- Makes an engine's throttle lever follow a servo.
- The two shafts are parallel and 62 mm apart. Each carries an arm 25 mm long, and both arms must stay parallel.
- Swing: 30° each way from the middle.
- Each arm has a shoulder screw: 4 mm diameter, 2.5 mm between arm and head, head 7 mm across.
- Servo torque: 0.8 N m in work, 2.4 N m at stall.
- The engine vibrates; oil mist and dust are about.
- One a year.

Equal arms stay parallel if the link's holes are as far apart as the shafts: 62 mm. At stall and full swing the servo pushes 2.4/(0.025 x cos 30°) = 111 N.

A flat strip of 1.9 mm S235 is ample. Beside a hole 7.7 x 1.9 mm remain, so the stress is under 8 MPa, and in compression the strip would buckle only at about 3.7 kN. A rod with ball ends would remove more play, but costs two bought joints.

The thickness is set by the 2.5 mm shoulder: 0.6 mm stays free, so the screws can be tight while the link turns. The holes are 4.3 mm. Their play can add up to 0.6 mm, or 1.6° at the lever, which a throttle tolerates.

The strip is 74 x 12 mm, wide enough to sit under the screw heads, with 4 mm corners. It is laser cut and zinc plated.

The part in build123d (millimetres):

```python
"""Throttle link."""

from build123d import *

Z = Vector(0, 0, 1)
SIDES = (-1, 1)
CUT = Mode.SUBTRACT


def oblong(w, h):
    """Corners of a centred rectangle; its edges 0 to 3 face -y, +x, +y and -x."""
    return [(-w / 2, -h / 2), (w / 2, -h / 2), (w / 2, h / 2), (-w / 2, h / 2)]


SHEET_14 = 1.9
THROTTLE_LINK = 62
t = SHEET_14
outline = oblong(THROTTLE_LINK + 12, 12)
holes = [(s * THROTTLE_LINK / 2, 0, 4.3) for s in SIDES]
r = 4

with BuildPart() as part:
    with BuildSketch() as blank:
        Polygon(*outline, align=None)
        if r:
            fillet(blank.vertices(), r)
        for x, y, d in holes:
            with Locations((x, y)):
                Circle(d / 2, mode=CUT)
    extrude(amount=t, dir=Z)

result = part.part
```
